- Closes the underside of a floor pedal's cast housing and passes the foot load to the floor.
- Datum: centre of the housing's rim, z up into the housing.
- Rim outline 122 x 66 mm, corners R4.5. The opening is 117 x 61 mm, less a 7 mm round boss at each corner, centred on (±28.5, ±56.5) and blended into the walls at R2.5.
- Each boss has an M3.5 thread, 9.5 mm deep.
- Inside, sockets come down to z 1.6 and ribs on the side walls to z 2. Loose wires need room below the sockets.
- 500 N from a shoe arrives round the rim, with the pedal on a hard floor.
- It must come off for repair and go back in the same place.
- 5,000 a year, from a plain two-part tool.

A die casting in aluminium A380 gives the lip, the screw seats and a hollow for wires in one piece, with no machining. It is powder coated outside.

The plate is 4 mm thick at the rim and thins to a 2 mm floor, which leaves 3.6 mm under the lowest socket. Solid 4 mm pads remain round the screws, where the load reaches the floor.

A lip 1.2 mm high and 1.8 mm wide follows the opening and its bosses with 0.5 mm of play. It guides the plate on and stays 0.8 mm below the ribs. The screws bring the plate back to the same place: they have 0.2 mm of play in their holes, and their heads centre in the countersinks.

The four 3.9 mm screw holes widen by 6 degrees toward the underside, so their core pins pull out. Cast 90 degree countersinks, 7 mm across, take 6.5 mm screw heads. With raised heads, the screws become the pedal's feet.

The model, in FreeCAD:

```python
"""Base."""

import FreeCAD as App
import Part
from FreeCAD import Vector
from math import acos, atan2, cos, degrees, pi, radians, sin, sqrt, tan

LENGTH = 122
WIDTH = 66
CORNER_R = 4.5
DRAFT = 2
SEAM_R = 0.5
WALL, ROOT_R, PIN_DRAFT = 2.5, 1, 6
BOSS_R, BLEND_R = 3.5, 2.5
BASE_H, BASE_EDGE_R = 4, 1
BASE_FLOOR, LIP_H, LIP_T, LIP_PLAY, LIP_DRAFT = 2, 1.2, 1.8, 0.5, 5
SCREW_HOLE = 3.9
SINK_D = 7
SCREWS = [(i * (WIDTH / 2 - CORNER_R), j * (LENGTH / 2 - CORNER_R)) for i, j in ((-1, 1), (1, 1), (1, -1), (-1, -1))]


def polar(x, y, r, angle):
    return x + r * cos(angle), y + r * sin(angle)


def ring(corner, z):
    """A closed wire with the same corner, a chain of arcs, in all four quadrants."""
    corners = []
    for i, j in ((1, 1), (-1, 1), (-1, -1), (1, -1)):
        points = [Vector(i * x, j * y, z) for x, y in corner]
        if i * j < 0:
            points.reverse()
        corners.append(points)
    edges = []
    for n, points in enumerate(corners):
        edges.append(Part.LineSegment(corners[n - 1][-1], points[0]).toShape())
        for k in range(0, len(points) - 1, 2):
            edges.append(Part.Arc(points[k], points[k + 1], points[k + 2]).toShape())
    return Part.Wire(edges)


def outline(inset, z):
    x, y = SCREWS[1]
    return ring([polar(x, y, CORNER_R - inset, a) for a in (0, pi / 4, pi / 2)], z)


def opening(inset, blend, z):
    """The body's opening, round its four bosses, set in by inset."""
    x, y = SCREWS[1]
    boss_r = BOSS_R + inset
    near = WALL + inset + blend - CORNER_R
    far = sqrt((boss_r + blend) ** 2 - near**2)
    a = acos(near / (boss_r + blend))
    corner = [polar(x - near, y - far, blend, t) for t in (0, a / 2, a)]
    corner.append(polar(x, y, boss_r, 5 * pi / 4))
    corner += [polar(x - far, y - near, blend, pi / 2 - t) for t in (a, a / 2, 0)]
    return ring(corner, z)


def drafted_opening(inset, blend, z, height):
    """The opening as a solid from z, narrowing over height (down if negative)."""
    d = abs(height) * tan(radians(LIP_DRAFT))
    return Part.makeLoft([opening(inset, blend, z), opening(inset + d, blend - d, z + height)], True, True)


def at_height(shapes, z):
    return [s for s in shapes if all(abs(v.Z - z) < 1e-5 for v in s.Vertexes)]


def base_shell():
    casting = Part.makeLoft([outline(0, 0), outline(BASE_H * tan(radians(DRAFT)), -BASE_H)], True, True)
    casting = casting.makeFillet(BASE_EDGE_R, at_height(casting.Edges, -BASE_H))
    casting = casting.makeFillet(SEAM_R, at_height(casting.Edges, 0))
    lip = drafted_opening(LIP_PLAY, BLEND_R - LIP_PLAY, 0, LIP_H)
    casting = casting.fuse(lip)
    rim = at_height(casting.Faces, 0)[0]
    lip_foot = [w for w in rim.Wires if not w.isSame(rim.OuterWire)][0]
    casting = casting.makeFillet(LIP_PLAY, lip_foot.Edges)
    tray = drafted_opening(LIP_PLAY + LIP_T, BLEND_R - LIP_PLAY, LIP_H, -(LIP_H + BASE_H - BASE_FLOOR))
    casting = casting.cut(tray)
    return casting.makeFillet(ROOT_R, at_height(casting.Edges, BASE_FLOOR - BASE_H))


bottom = Vector(0, 0, -BASE_H)
hole = Part.makeCone(SCREW_HOLE / 2 + BASE_H * tan(radians(PIN_DRAFT)), SCREW_HOLE / 2, BASE_H, bottom)
# The countersink starts 1 mm below the base and runs into its rounded edge
countersink = Part.makeCone(SINK_D / 2 + 1, 0, SINK_D / 2 + 1, bottom - Vector(0, 0, 1))

result = base_shell()
for tool in (hole, countersink):
    for x, y in SCREWS:
        # The cone's seam faces the middle of the part, clear of the corner's edges
        inward = degrees(atan2(-y, -x))
        result = result.cut(tool.rotated(Vector(0, 0, 0), Vector(0, 0, 1), inward).translated(Vector(x, y, 0)))

Part.show(result)
```
